- Ties the end of a stretcher's cloth bed to the last cross tube. The bed must come off for washing.
- Datum: the tube's axis and the middle of its length.
- Tube: 28 mm in diameter, 250 mm free between the frame links. It has three 3 mm holes, at 0 and ±100 mm, for 4.2 mm tapping screws with 12 mm washers. They lie 30 degrees round the tube from the top of the cloth's line, away from the bed.
- The bed's end panel is sewn on from above, on the bed's side of the tube.
- Closing: hook-and-loop tape, 50 mm wide and 2 mm thick when closed.
- The panel pulls from one side only. The last 180 mm of bed carries about 200 N, and three times that in a bump.
- Rain, mud, washing.
- 120 a year.

A closed tunnel would have to be threaded over a tube whose ends are fixed in the frame. This sleeve is a flat strip instead, which wraps round the tube and closes on itself, so the bed lifts off once tape and screws are undone.

The strip is 249.6 mm wide, just inside the 250 mm between the links, and 1 mm thick. An 82 mm ear lies under the panel for sewing. The cloth then goes round the tube, and its last 50 mm lies back under the ear, the width of the tape. That lap has 50 x 249.6 mm of grip, but not in pure shear: the cloth comes up to it at 50 degrees, which also peels its edge by the tube, and hook-and-loop is weak in peel. So the tape only closes the loop. The panel's pull has to go into the screws, which it reaches first, over the top of the tube. In a bump the last 180 mm carries 600 N. If the cloth sags by 18 mm, its level pull is 600 x 180 / (8 x 18) = 750 N, which with the 300 N that hangs on the tube makes about 810 N, or 270 N a screw. On a 4.2 mm screw that is 64 N per mm of width, and a heavy coated polyester tears at roughly 80. That is too close to trust: before the first bed is sewn, one hole in the chosen cloth, screwed down under its washer, must hold 540 N. If it tears, a strip of webbing has to be sewn on along the holes, under the washers.

With a pull from one side only, the loop could creep round the smooth tube. Three 4.5 mm holes, at 0 and ±100 mm and 30 degrees past the top, match the tube's holes, and the screws fix it there. Edges and holes are cut hot, which seals the fabric against fraying.

The part in build123d (millimetres):

```python
"""Tip sleeve."""

import math
from build123d import *

INNER_Y = 125
CROSS_D = 28
VENT_AT = 100
CLEAR = {3: 3.4, 4: 4.5, 5: 5.5, 6: 6.6, 8: 9}
CLOTH = 1
SLEEVE_W = 2 * INNER_Y - 0.4
SLEEVE_EAR = 82
SLEEVE_LAP = 50
SEAM_GAP = 0.1
TAPE_T = 2  # hook and loop, closed
TIP_SCREWS = (-VENT_AT, 0, VENT_AT)
TIP_SCREW_ANGLE = 30


def polar(radius, angle):
    return radius * math.cos(math.radians(angle)), radius * math.sin(math.radians(angle))


def loop_runs(radius, thickness, slant, tail, gap=SEAM_GAP):
    """Cloth goes round a bar, runs back at that slant, and bends to lie on the leg that it came by."""
    angle, middle, bend = math.radians(slant), radius + thickness / 2, 2 * thickness
    back = (middle * (1 + math.cos(angle)) - thickness - gap - (bend + thickness / 2) * (1 - math.cos(angle))) / math.sin(angle)
    return [(180 + slant, radius), back, (-slant, bend), tail]


def make_band(width, thickness, runs, origin):
    """A strip of cloth that starts at origin toward -X. A run is a length, or the angle and inner radius of a turn; from there, a positive angle turns down."""
    point, way = (origin[0], origin[2] + thickness / 2), 180
    onward = lambda start, length, angle: tuple(a + b for a, b in zip(start, polar(length, angle)))
    with BuildPart() as band:
        with BuildSketch(Plane.YZ.offset(point[0])):
            with Locations((0, point[1])):
                Rectangle(width, thickness)
        with BuildLine(Plane.XZ) as line:
            for run in runs:
                if isinstance(run, tuple):
                    radius, hand = run[1] + thickness / 2, math.copysign(90, run[0])
                    centre = onward(point, radius, way + hand)
                    halfway, end = (onward(centre, radius, way - hand + run[0] * share) for share in (0.5, 1))
                    ThreePointArc(point, halfway, end)
                    way += run[0]
                else:
                    end = onward(point, run, way)
                    Line(point, end)
                point = end
        sweep(path=line.wire())
    return band.part


SLEEVE_LOOP = loop_runs(CROSS_D / 2, CLOTH, 50, SLEEVE_LAP, TAPE_T)
BED_SLEEVE = (SLEEVE_W, CLOTH, [SLEEVE_EAR, *SLEEVE_LOOP], [SLEEVE_EAR, 0, CROSS_D / 2])
TIP_SEATS = [Rot(0, -TIP_SCREW_ANGLE, 0) * Pos(0, y, CROSS_D / 2 + CLOTH) for y in TIP_SCREWS]


def make_bed_sleeve():
    return make_band(*BED_SLEEVE)


with BuildPart() as sleeve:
    add(make_bed_sleeve())
    with Locations(*TIP_SEATS):
        Cylinder(CLEAR[4] / 2, 4 * CLOTH, mode=Mode.SUBTRACT)

result = sleeve.part
```
